Two half shells enclose the tank of a misting robot. This is the rear one. Its front partner has the same outline and needs an opening of 120 by 62 for a control, centred at height 315. 500 pairs a year; no load beyond handling.

Datum: tank centre, x to the robot's left, y rearward, heights from the floor, in mm.
- Tank: 297 by 207 in plan, up to height 838. Its front and rear fall away by 14 from x ±92 to the corners, which have a radius of 27.5. Its sides step in from height 736, and above 750 it is 260 wide.
- Cradle round it: 326 wide inside, its back plate at y 113.
- Tray below at height 232, lid above at 848. M3 screws at x ±60: y 99 below, y 96 above.
- The tray's sides are folded up into lips, 164 long and 320 apart inside, up to height 255. The bends have an inside radius of 3.
- Side grips fill windows that span both shells: 132 wide, heights 570 to 816.
- Blower air enters at x 0, height 315.
- Drain couplings, with 22 diameter shoulders, at x 108, height 280 and x 122, height 308.

Both halves share their outline, and the air inlet lies at the height of the front control. One injection mould can therefore make both. The rear half is the same moulding turned round, with two 25 mm holes drilled for the drain couplings. This saves a second large tool.

The material is ABS with a 3 mm wall. The shell is 318 mm wide, which leaves at least 3.5 mm to the tank and 4 mm to the cradle at each side. The sides fall in by 4 mm from the joint to the corners, which gives the mould its draft.

Each shell has half of each grip window, so the grips can cover the joint there. Ledges 5 mm thick at top and bottom hold M3 inserts, because threads in ABS would wear when the casing is opened for service.

The tray's folded lips stand 1 mm clear of the shell at each side. Their bends reach further in, so the lower side edges are relieved over them. The top edge rolls inward toward the lid.

The part in build123d (millimetres):

```python
"""Rear casing. The front casing's moulding with holes for the drains; it is fitted turned round."""

from functools import cache
from build123d import *

WALL = 3  # moulded covers
MIST_W = 318
MIST_D = 220
MIST_FLAT, MIST_SWEEP, MIST_DRAFT, MIST_R = 92, 15, 4, 34  # plan: flat of the face, fall to the corner, fall of the side, corner
TRAY_Z, TRAY_T = 229, 3
MIST_Z = TRAY_Z + TRAY_T
MIST_TOP, MIST_ROLL = 848, 30
GRIP_W = 132
GRIP_LOW = 570
GRIP_TOP = 816
GRIP_R = 36
DRAIN_X, DRAIN_Z, DRAIN_HOLE = 108, 280, 25
TRAY_LIP_L = 164
SHELF_Z = 329
TAP_Z = -21
TANK_DRAIN_X = 122
LEDGE_T, LEDGE_HOLE = 5, 4  # for M3 inserts
LEDGES = [(s * 60, y, z) for y, z in ((99, MIST_Z), (96, MIST_TOP - LEDGE_T)) for s in (1, -1)]
VENT_Z = 315
VENT_WINDOW = (120, 62)
SIDES = (1, -1)  # toward +x, then toward -x
UP = (Align.CENTER, Align.CENTER, Align.MIN)
CUT = Mode.SUBTRACT


def outline(*corners):
    """A face through corners (a, b) or (a, b, radius)."""
    points = [c[:2] for c in corners]
    if sum(p[0] * q[1] - q[0] * p[1] for p, q in zip(points, points[1:] + points[:1])) < 0:
        points.reverse()
    with BuildSketch() as sketch:
        Polygon(*points, align=None)
        for a, b, r in (c for c in corners if len(c) > 2):
            fillet(sketch.vertices().sort_by_distance((a, b, 0))[0], r)
    return sketch.face()


def symmetric(*corners):
    """The same, from the corners of its +x half."""
    return outline(*corners, *[(-c[0], *c[1:]) for c in reversed(corners)])


def prism(face, amount, taper=0, two_way=False):
    with BuildPart() as body:
        extrude(face, amount=amount, taper=taper, both=two_way)
    return body.part


def mist_plan(t, narrow=0.0, ridge=True):
    """The casing from above, t further in; its two shells meet in a low ridge at each side."""
    x, y = MIST_W / 2 - t - narrow, MIST_D / 2 - t
    quarter = [(MIST_FLAT, y, 140 - t), (x - MIST_DRAFT, y - MIST_SWEEP + t / 5, MIST_R - t)]
    return symmetric(*quarter, *([(x, 0)] if ridge else []), *[(a, -b, r) for a, b, r in reversed(quarter)])


@cache
def casing_form(t):
    with BuildPart() as form:
        extrude(Pos(0, 0, MIST_Z - 40) * mist_plan(t), amount=MIST_TOP - MIST_ROLL - MIST_Z + 40)
        loft([Pos(0, 0, MIST_TOP - MIST_ROLL * (1 - k)) * mist_plan(t + 4 * k * k, 5 * k * k) for k in (0, 0.5, 1)])
    return form.part


def grip_window(reach, t=0.0):
    half, low, top = GRIP_W / 2 - t, GRIP_LOW + t, GRIP_TOP - t
    return prism(Plane.YZ * symmetric((0.5, low - 2), (half, low + 2, 8 - t), (half, top - 3, GRIP_R - t), (0.5, top)), reach, two_way=True)


def lip_rooms():
    """Reliefs over the bends of the tray"""
    return [prism(Plane.YZ.offset(s * (MIST_W / 2 - 12)) * symmetric((TRAY_LIP_L / 2, TRAY_Z), (TRAY_LIP_L / 2, MIST_Z + 1.5), (0.5, MIST_Z + 6)), s * 24) for s in SIDES]


@cache
def make_front_casing():
    with BuildPart() as shell:
        add(casing_form(0))
        add(casing_form(WALL), mode=CUT)
        split(bisect_by=Plane.XY.offset(MIST_Z))
        split(bisect_by=Plane.XZ)
        add([grip_window(MIST_W), *lip_rooms()], mode=CUT)
        with BuildSketch(Plane.XZ):  # behind the knob panel in front, and the blower's air inlet at the back
            with Locations((0, VENT_Z)):
                RectangleRounded(*VENT_WINDOW, 6)
        extrude(amount=MIST_D, mode=CUT)
        with Locations(*[(x, -y, z) for x, y, z in LEDGES]):  # ledges for the screws of tray and top plate
            with Locations((0, -2)):
                Box(14, 13.6, LEDGE_T, align=UP)
            Cylinder(LEDGE_HOLE / 2, LEDGE_T, align=UP, mode=CUT)
    return shell.part


DRAINS = [(DRAIN_X, DRAIN_Z), (TANK_DRAIN_X, SHELF_Z + TAP_Z)]  # the basin's, and the tank's

with BuildPart() as shell:
    add(make_front_casing())
    with Locations(*[Plane((-x, -MIST_D / 2, z), z_dir=(0, -1, 0)) for x, z in DRAINS]):
        Hole(DRAIN_HOLE / 2)

result = shell.part
```
